Cables leave an X-ray arm through a hole in its flat ABS cover, then must turn and run along the wall into a corrugated hose. A small hood has to cover the hole, guide that turn and hold the hose's end. Datum: the wall's face and the hose's mouth.

- Hole in the wall: 44 mm across, centre 55 mm behind the mouth.
- Hose: 58 mm outside diameter, axis parallel to the wall and 35 mm above it, its end 20 mm inside the mouth.
- Cables up to 14 mm thick; the hose weighs under 0.3 kg and moves with the arm.
- An edge of the cover lies 47 mm to one side of the hose's axis.
- At two of the three places the cover's face rounds off, with a 14 mm radius, under part of the hood's rim. It falls away by up to 3.1 mm at one corner of the hose's end, and at the other place by up to 0.9 mm at the round back.
- Nothing may catch a sterile drape; it is wiped daily.
- Three per system, 360 a year.

The hood needs a flat, upright end for the hose and round surfaces everywhere else. Injection moulding gives both in one piece, and 360 a year of a part this small can carry a simple tool. ABS matches the wall, so it bonds there without screws. The rim is flat, so where the cover rounds off it leaves gaps of up to 2.8 mm at one place, under the rounded corner of the hose's end, and 0.9 mm at another. They would hold dirt and catch drapes: fill them with a gap-filling adhesive for ABS and smooth it flush.

It is 95 mm long, 76 mm wide and 73 mm high. That leaves 9 mm beside the cover's edge and 18 mm behind the hole, where the cables begin to turn. The back is round in plan, and the upper edge has a 35 mm radius so that drapes slide off. Cut off square, the rim of the flat end would be a sharp corner, which can catch a drape. So it has a 2 mm radius, formed by the tool's slide.

Walls are 4 mm with 1° of draft toward the open base. The flat end is 3 mm thick at the base and 4.2 mm at the top. Its 58.1 mm mouth centres the hose with 0.05 mm of play all round, so the hose is glued into it. That mouth opens across the direction of pull, so a slide in the tool forms it together with the flat end.

CAD program (CadQuery, mm):

```python
"""Cuff. A blister that turns the cables out of a wall into a small hose along +x."""

import math
import cadquery as cq

WALL, MOULD_DRAFT = 4, 1             # moulded covers

SMALL_HOSE = 58
CUFF_LIFT = 35
CUFF_L = 95


CUFF_HALF = SMALL_HOSE / 2 + 9


def outline(end, inset, z):
    """The blister's outline at height z, moved in by inset."""
    x0, x1, half = -CUFF_L + inset, end - inset, CUFF_HALF - inset
    radius = half - 0.5
    xc, run = x0 + radius, radius * math.sqrt(0.5)
    return (
        cq.Workplane("XY", origin=(0, 0, z))
        .moveTo(x0, 0.5)
        .lineTo(x0, -0.5)
        .threePointArc((xc - run, -0.5 - run), (xc, -half))
        .lineTo(x1, -half)
        .lineTo(x1, half)
        .lineTo(xc, half)
        .threePointArc((xc - run, 0.5 + run), (x0, 0.5))
        .close()
        .val()
    )


def blister(inset, low, end):
    """Round toward -x; its flat end lies at x = end."""
    lean = math.radians(MOULD_DRAFT)
    height = CUFF_LIFT + CUFF_HALF - inset
    rims = [outline(end + inset, inset / math.cos(lean) + z * math.tan(lean), z) for z in (-low, height)]
    solid = cq.Workplane(obj=cq.Solid.makeLoft(rims, True))
    return solid.faces(">Z").edges("not >X").fillet(CUFF_HALF - 3 - inset)


part = blister(0, 0, 10).cut(
    cq.Workplane("XY", origin=(0, -50, -1)).box(20, 100, 101, centered=False)
)
part = part.faces(">X").edges("not <Z").fillet(2)   # the flat end's rim, so that no drape catches on it
part = part.cut(blister(WALL, 1, -3))
part = part.cut(
    cq.Workplane("YZ", origin=(0, 0, CUFF_LIFT)).circle((SMALL_HOSE + 0.1) / 2).extrude(-8)
)

result = part
```
